A round circuit board with an angle sensor must sit centred behind a motor's shaft, at about 105 °C. Taking the motor's rear boss face as datum, the boss has a 38 mm bore on the shaft axis and M3 tapped holes on radius 29.5 at 90°, 210° and 330°; a magnet holder 16 mm across turns inside, and its magnet's face stands 9.5 mm out from the datum. The sensor is 1.2 mm high and needs a 1 mm gap to the magnet. The board is 43 mm across and 1.6 mm thick, with M2.5 screw holes on radius 18 at the same angles and a 14 mm wide tongue at 270°, and a steel cup, 47 mm inside with a 67 mm flange, must fit over everything under the same M3 screws. We make 5,000 motors a year.

The board's face must be 9.5 + 1 + 1.2 = 11.7 mm from the boss, and centred. Both needs are met by round faces on one axis, so the carrier is turned from 6061 tube, which wastes less than solid bar. Aluminium also leaves the sensor's field alone.

A 2 mm pilot, 37.96 mm across, enters the boss. At the other end a rim 1.2 mm deep and 43.2 mm inside holds the board's edge, with a 15 mm gap milled for the tongue.

The body is 46 mm across, so the steel cup slips over it. The flange is 67 mm wide, like the cup's, and 3 mm thick, so one set of M3 screws clamps both. The 30 mm bore gives the magnet holder 7 mm all round and still leaves metal for the three M2.5 threads on radius 18.

The model, in FreeCAD:

```python
"""Encoder carrier. z = 0 lies on the motor's rear boss face and +z points into the motor, so distances out from the boss are negative; the board sits in the rim at the outer end."""

import math
import FreeCAD as App
import Part
from FreeCAD import Vector

FACE = 253.5  # the motor's front mounting face, as a height over the motor's rear end, like SHAFT_Z below
FLANGE_H, HOUSING_L, REAR_L = 15, 139, 58
FRONT_SEAM = FACE - FLANGE_H
REAR_SEAM = FRONT_SEAM - HOUSING_L
REAR_FACE = REAR_SEAM - REAR_L
LEAD = 0.5  # lead-in chamfer
PILOT_PLAY = 0.04  # on the diameter of a spigot, taken off the spigot
PITCH = {2.5: 0.45, 3: 0.5, 4: 0.7, 5: 0.8, 6: 1.0}
TAP_DRILL = {2.5: 2.05, 3: 2.5, 4: 3.3, 5: 4.2, 6: 5.0}
CLEARANCE = {2.5: 2.7, 3: 3.4, 4: 4.5, 5: 5.5}
DRILL_POINT = 140
TRIPOD = (90, 210, 330)  # angles of the three M3 and the three M2.5 screws
REAR_BOSS_END = -10
CARRIER_PILOT_D = 38
SHAFT_Z = 30
HOLDER_H = 8
SENSOR_GAP, SENSOR_H = 1, 1.2
CARRIER_Z = REAR_FACE + REAR_BOSS_END
ENCODER_BOARD_TOP = SHAFT_Z - HOLDER_H - SENSOR_GAP - SENSOR_H
CARRIER_D, CARRIER_T, CARRIER_BORE, CARRIER_RING_D, CARRIER_PILOT_H, CARRIER_RIM = 67, 3, 30, 46, 2, 1.2
CARRIER_H = CARRIER_Z - ENCODER_BOARD_TOP
CARRIER_SCREW_R, BOARD_SCREW_R, BOARD_THREAD, ENCODER_BOARD_D, BOARD_PLAY = 29.5, 18, 7.2, 43, 0.2
RIM_GAP = 15


def tan(degrees):
    return math.tan(math.radians(degrees))


def around(radius, angles):
    return [(radius * math.cos(math.radians(angle)), radius * math.sin(math.radians(angle))) for angle in angles]


def revolved(points):
    """A solid of revolution about z from a closed outline through (radius, height)."""
    corners = [Vector(x, 0, z) for x, z in points]
    face = Part.Face(Part.makePolygon(corners + corners[:1]))
    return face.revolve(Vector(0, 0, 0), Vector(0, 0, 1), 360)


def drill_depth(size, thread):
    return thread + 3 * PITCH[size]


def point_length(d):
    return d / 2 / tan(DRILL_POINT / 2)


def tapped_hole(size, thread):
    """A blind tapped hole from z = 0 downward, with the drill's point."""
    r, deep = TAP_DRILL[size] / 2, drill_depth(size, thread)
    return revolved([(0, 0), (size / 2, 0), (size / 2, -thread), (r, -thread), (r, -deep), (0, -deep - point_length(2 * r))])


def from_below(points, z):
    return [App.Placement(Vector(x, y, z), App.Rotation(Vector(1, 0, 0), 180)) for x, y in points]


bore, pilot, r, ring, rim = CARRIER_BORE / 2, (CARRIER_PILOT_D - PILOT_PLAY) / 2, CARRIER_D / 2, CARRIER_RING_D / 2, (ENCODER_BOARD_D + BOARD_PLAY) / 2
end = -CARRIER_H - CARRIER_RIM
carrier = revolved([(bore, CARRIER_PILOT_H), (pilot - LEAD, CARRIER_PILOT_H), (pilot, CARRIER_PILOT_H - LEAD), (pilot, 0), (r, 0), (r, -CARRIER_T), (ring, -CARRIER_T),
                    (ring, end + LEAD), (ring - LEAD, end), (rim, end), (rim, -CARRIER_H), (bore, -CARRIER_H)])

# gap for the board's tongue
cuts = [Part.makeBox(RIM_GAP, ring, CARRIER_RIM, Vector(-RIM_GAP / 2, -1.5 * ring, end))]
for x, y in around(CARRIER_SCREW_R, TRIPOD):
    cuts.append(Part.makeCylinder(CLEARANCE[3] / 2, CARRIER_T + 2, Vector(x, y, -CARRIER_T - 1)))
board_hole = tapped_hole(2.5, BOARD_THREAD)
for place in from_below(around(BOARD_SCREW_R, TRIPOD), -CARRIER_H):
    cuts.append(board_hole.transformed(place.toMatrix()))

result = carrier.cut(cuts).removeSplitter()
Part.show(result)
```
